An upright tray with power supplies, drivers and boards stands in a printer's left cabinet. It is screwed down at its foot; this part holds its top to the cabinet's steel deck.

- Datum: the deck's underside, and the plane of the tray's back.
- The tray's back touches this part. Two M4 screws come through the tray 36 mm below the deck, 130.5 mm apart. They are driven from the tray's front, and nobody can hold a nut behind.
- The tray's top edge is 24 mm below the deck.
- In front of the tray's plane, a cable hole in the deck begins 40 mm away.
- Behind that plane, between the two screws, the heads of two M6 bolts sit under the deck. Their washers begin 9 mm away.
- Load: the loaded tray weighs about 5 kg. Allow 50 N square to its back, for when the machine is laid on its side.
- Dry cabinet. 300 a year.

An angle does this job: one leg against the deck, one down behind the tray. It is laser-cut from 2 mm DC01, folded once, welded under the deck and coated with the body.

The upright leg is 44 mm high, which leaves 8 mm of sheet below the screw line. At 155 mm it runs about 12 mm past each screw. Fifty newtons at 36 mm give 1800 N mm on a section modulus of 103 mm³, or 17 MPa at the fold.

The top leg is folded forward over the tray, since the bolts leave no room for it behind, and reaches 18 mm past the tray's back. It clears the tray's edge by 22 mm and stops well short of the cable hole. Self-clinching M4 nuts sit in the upright leg, so both screws can be driven from the front.

The part in build123d (millimetres):

```python
"""Tray stay. Welded under the left deck; it holds the top of the electronics tray."""

import math
from build123d import *

X, Y, Z = Vector(1, 0, 0), Vector(0, 1, 0), Vector(0, 0, 1)


def grid(xs, ys):
    return [(x, y) for x in xs for y in ys]


def mid(span):
    return sum(span) / 2


def size(span):
    return abs(span[1] - span[0])


SHEET_T = 2
SEAM = 0.2  # between two flanges at a corner
M3 = 3
M4 = 4
M6 = 6
CLINCH = {M3: 4.2, M4: 5.4, M6: 8.7}  # holes for self-clinching nuts and standoffs
DECK_Z = 320
PAN_Z = 38
WALL_TOP = DECK_Z - SHEET_T
STAY_Y, STAY_H, STAY_FOOT, STAY_SCREWS = (-75, 80), 44, 20, grid((-68, 62.5), [244])
CUT = Mode.SUBTRACT
UPRIGHT = (Align.CENTER, Align.CENTER, Align.MIN)


def spots(points, way, level):
    """Points (the two other coordinates, in the order x, y, z) on the plane square to way at that level."""
    return [(level, u, v) if way.X else (u, level, v) if way.Y else (u, v, level) for u, v in points]


def facing(point, way, x_dir=None):
    return Plane(point, x_dir=x_dir or (Y if way.X else X), z_dir=way).location


def slab(x, y, z, mode=Mode.ADD):
    with Locations((mid(x), mid(y), mid(z))):
        Box(size(x), size(y), size(z), mode=mode)


def pegs(d, points, way, level, length, mode=Mode.ADD):
    with Locations(*[facing(p, way) for p in spots(points, way, level)]):
        Cylinder(d / 2, length, align=UPRIGHT, mode=mode)


def holes(d, points, way, level, depth):
    pegs(d, points, way, level, depth, CUT)


def flange(a, b, inward, toward, height, t, ends=("open", "open"), radius=None, outline=None):
    """Folds a flange of that outside height from the edge a to b of a wall's outer face; the wall lies inward of the edge.
    An end is "open", has a "relief" where the wall goes on, or is a box corner that lies "over" or "under" its neighbour.
    outline: the flange's own shape, along the edge and up from it."""
    a, b, radius = Vector(a), Vector(b), radius or t
    along, length = (b - a).normalized(), (b - a).length
    into_wall, into_flange = ((p - q * p.dot(q)).normalized() for p, q in ((toward, inward), (inward, toward)))
    setback = (radius + t) / math.tan(math.radians(inward.get_angle(toward)) / 2)
    corner = setback + t / 2
    first, last = (corner if end in ("over", "under") else 0 for end in ends)
    start, stop = (t + SEAM if end == "under" else 0 for end in ends)

    def prism(points, across, depth, mode):
        extrude(Face(Wire.make_polygon([a + along * u + across * v for u, v in points])), t, dir=depth, mode=mode)

    def strip(u0, u1, v0, v1):
        return [(u0, v0), (u1, v0), (u1, v1), (u0, v1)]

    prism(strip(0, length, 0, setback), inward, into_wall, CUT)
    for end, at, way in zip(ends, (0, length), (1, -1)):
        if end != "open":
            prism(strip(at, at + way * (-t if end == "relief" else corner), 0, corner), inward, into_wall, CUT)
    centre = a + along * first + inward * setback + into_wall * (radius + t)
    ways = (-into_wall, -(into_wall + into_flange).normalized(), -into_flange)
    inner, outer = ([centre + way * r for way in ways] for r in (radius, radius + t))
    arc = Wire([Edge.make_three_point_arc(*inner), Edge.make_line(inner[2], outer[2]), Edge.make_three_point_arc(*outer[::-1]), Edge.make_line(outer[0], inner[0])])
    extrude(Face(arc), length - first - last, dir=along)
    prism(outline or strip(start, length - stop, setback, height), toward, into_flange, Mode.ADD)


t = SHEET_T
with BuildPart() as stay:
    slab((0, t), STAY_Y, (-STAY_H, 0))
    flange((t, STAY_Y[0], 0), (t, STAY_Y[1], 0), -Z, -X, STAY_FOOT, t)
    holes(CLINCH[M4], [(-u, v + PAN_Z - WALL_TOP) for u, v in STAY_SCREWS], X, 0, t)

result = stay.part
```
